The middle housing of a servo motor holds the stator and carries its heat away. Distances run rearwards from its front face.

- Front flange: 65 mm square, with a 53.9 mm spigot 8.5 mm long that carries an O-ring.
- Stator: steel, 56.09 mm outside, from 22 to 73 mm. It must grip when 80 K above room temperature, against 0.85 N m.
- Rear housing: 65 mm wide, meets this part at 111 mm, with a 55.9 mm spigot 6.5 mm long and an O-ring.
- Both neighbours are held by M3 screws at (±27.5, 17) and (±17, −27.5), which enter up to 8.6 mm.
- The motor runs on 230 V. Its protective earth is fastened to the rear housing, and reaches this part, the stator and the flange through bare joint faces and the M3 screws, which go in dry on serrated washers: 0.1 ohm at most at 10 A.
- Four M5 × 20 screws at (±26.5, ±26.5) fasten the motor through the flange. Their 9 mm washers and their heads lie from 0 to 6 mm, and shift 0.75 mm up and down. They are fitted and tightened from beside the motor with an angled key.
- 500 a year.

Apart from its front corners, the outline is the same over the whole length, and 500 a year can repay a simple die. So the frame is extruded in 6063-T6, sawn to 111 mm, bored and finished black on the outside only. Both end faces, the bore and the M3 threads are masked and stay bare, because the protective earth passes through them.

The bore is 54 mm for the first 22 mm and 56 mm behind that; the step stops the stator. The fit is 0.09 mm tight. At 80 K the aluminium grows 11 × 10⁻⁶ × 80 × 56 = 0.05 mm more than the steel, which leaves 0.04 mm of grip.

The M5 screws need open corners. Reliefs of 6 mm radius run 47 mm back, so a screw 25 mm long with its head can be drawn out straight and taken away sideways, with room for the key. They leave 3.5 mm of wall to the stator's bore. M3 threads 10 mm deep stand in both ends. Shallow flutes run along both side faces, with about 4 mm of metal under them.

CAD program (CadQuery, mm):

```python
"""Motor frame."""

import math
import cadquery as cq

MOTOR_SQUARE = 53  # four M5 on a 75 circle
MOTOR_HOLES = [(sx * MOTOR_SQUARE / 2, sy * MOTOR_SQUARE / 2) for sx, sy in ((1, 1), (-1, 1), (-1, -1), (1, -1))]
MOTOR_SIDE, MOTOR_CORNER = 65, 5
FRAME_L = 111
RELIEF_L, RELIEF_R = 47, 6
FLUTE_AT, FLUTE_W, FLUTE_DEPTH = 10.7, 7, 2
FRONT_BORE, STATOR_D, STATOR_AT = 54, 56, 22
FRAME_HOLES = [(27.5, 17), (-27.5, 17), (-17, -27.5), (17, -27.5)]  # M3 into both ends of the frame
FRAME_THREAD_L = 10
BORE_CHAMFER = 0.8
METRIC = {2.5: (0.45, 2.9, 4.5, 2), 3: (0.5, 3.4, 5.5, 2.5), 4: (0.7, 4.5, 7, 3), 5: (0.8, 5.5, 8.5, 4), 6: (1, 6.6, 10, 5)}


def turned(points):
    """A solid turned about Z from a closed (radius, z) outline."""
    return cq.Workplane("XZ").polyline(points).close().revolve(360, (0, 0), (0, 1))


def drill_depth(size, thread):
    return thread + 3 * METRIC[size][0]


def tapped_hole(size, thread):
    """A blind tapped hole from z = 0 down, with the tap drill's end."""
    core, drilled = size - METRIC[size][0], drill_depth(size, thread)
    return turned([
        (0, -drilled - 0.18 * core),
        (core / 2, -drilled),
        (core / 2, -thread),
        (size / 2, -thread),
        (size / 2, 0),
        (0, 0),
    ])


def flutes():
    """The four flutes, two in each side face."""
    face = MOTOR_SIDE / 2
    return (
        cq.Workplane("XY")
        .polyline([
            (face, FLUTE_AT - FLUTE_W / 2),
            (face - FLUTE_DEPTH, FLUTE_AT - FLUTE_W / 2 + FLUTE_DEPTH),
            (face - FLUTE_DEPTH, FLUTE_AT + FLUTE_W / 2 - FLUTE_DEPTH),
            (face, FLUTE_AT + FLUTE_W / 2),
        ])
        .close()
        .extrude(FRAME_L)
        .mirror("XZ", union=True)
        .mirror("YZ", union=True)
    )


def corner_reliefs():
    """Room for the four motor screws and their key."""
    return (
        cq.Workplane("XY")
        .pushPoints([(x + math.copysign(RELIEF_R, x), y + math.copysign(RELIEF_R, y)) for x, y in MOTOR_HOLES])
        .rect(4 * RELIEF_R, 4 * RELIEF_R)
        .extrude(RELIEF_L)
        .edges("|Z")
        .fillet(RELIEF_R)
    )


bore = turned([
    (0, 0),
    (FRONT_BORE / 2 + BORE_CHAMFER, 0),
    (FRONT_BORE / 2, BORE_CHAMFER),
    (FRONT_BORE / 2, STATOR_AT),
    (STATOR_D / 2, STATOR_AT),
    (STATOR_D / 2, FRAME_L - BORE_CHAMFER),
    (STATOR_D / 2 + BORE_CHAMFER, FRAME_L),
    (0, FRAME_L),
])

frame = (
    cq.Workplane("XY")
    .box(MOTOR_SIDE, MOTOR_SIDE, FRAME_L, centered=(True, True, False))
    .edges("|Z")
    .fillet(MOTOR_CORNER)
    .cut(flutes())
)

# the flutes' roots, then their rims
frame = (
    frame.edges("|Z")
    .filter(lambda e: abs(e.Center().y) < 20 and abs(e.Center().x) < MOTOR_SIDE / 2 - FLUTE_DEPTH / 2)
    .fillet(1.5)
)
frame = (
    frame.edges("|Z")
    .filter(lambda e: abs(e.Center().y) < 20 and abs(e.Center().x) > MOTOR_SIDE / 2 - 0.1)
    .fillet(0.5)
)

frame = frame.cut(bore).cut(corner_reliefs())

hole_down = tapped_hole(3, FRAME_THREAD_L)
hole_up = hole_down.rotate((0, 0, 0), (1, 0, 0), 180)
for x, y in FRAME_HOLES:
    frame = frame.cut(hole_up.translate((x, y, 0))).cut(hole_down.translate((x, y, FRAME_L)))

result = frame
```
